A cart carries a 90 kg benchtop robot. This member joins a front leg to a rear leg, at the top and at the bottom of each side.

- Legs: 40 mm square, facing sides 950 mm apart.
- Upper position: two cross beams, 40 mm square, meet its inner face 225 mm in front of mid-length and 295 mm behind it. Each brings up to 400 N down.
- A 1.5 mm sheet top lies on it, level with the leg tops.
- The finished frame goes through a wash and a 200 °C oven in one piece.
- Indoor workshop use.
- 480 a year.

The rail fills the 950 mm between the legs and lies flush with them, so square tube of the legs' own 40 mm width suits it. I take stock S235 tube with a 2 mm wall, which welds readily and needs only sawing and drilling.

With 400 N at each cross beam, the greatest moment is 371 N x 250 mm = 93 N m. The section modulus is about 3,540 mm³, so the stress is 26 MPa, far below the yield of 235.

Welding closes both ends. An 8 mm hole through one wall, 20 mm from each end, lets hot air out during welding and coating, and the pair drains the wash. A single 4.5 mm hole would do for the hot air, but one hole this small can't let water out and air in together, and what stays inside boils in the oven and spits on the fresh coat. The drilled wall faces down in the frame. The frame hangs with one end of the rail a little low, so water leaves by the lower hole while air enters by the other. The same rail serves top and bottom, so the shop saws one length.

The part in CadQuery (millimetres):

```python
"""Cart side rail, drawn on end: z = 0 is mid-length, +z points to the rear leg and +x points down in the cart."""

import cadquery as cq

CART_D = 1030
TUBE, TUBE_WALL, TUBE_R = 40, 2, 3

length = CART_D - 2 * TUBE

bore = (
    cq.Workplane("XY")
    .box(TUBE - 2 * TUBE_WALL, TUBE - 2 * TUBE_WALL, length)
    .edges("|Z")
    .fillet(TUBE_R - TUBE_WALL)
)
tube = cq.Workplane("XY").box(TUBE, TUBE, length).edges("|Z").fillet(TUBE_R).cut(bore)

# vents for welding, drains for the wash
vents = (
    cq.Workplane("YZ", origin=(TUBE / 2, 0, 0))
    .pushPoints([(0, TUBE / 2 - length / 2), (0, length / 2 - TUBE / 2)])
    .circle(8 / 2)
    .extrude(-TUBE_WALL)
)

result = tube.cut(vents)
```
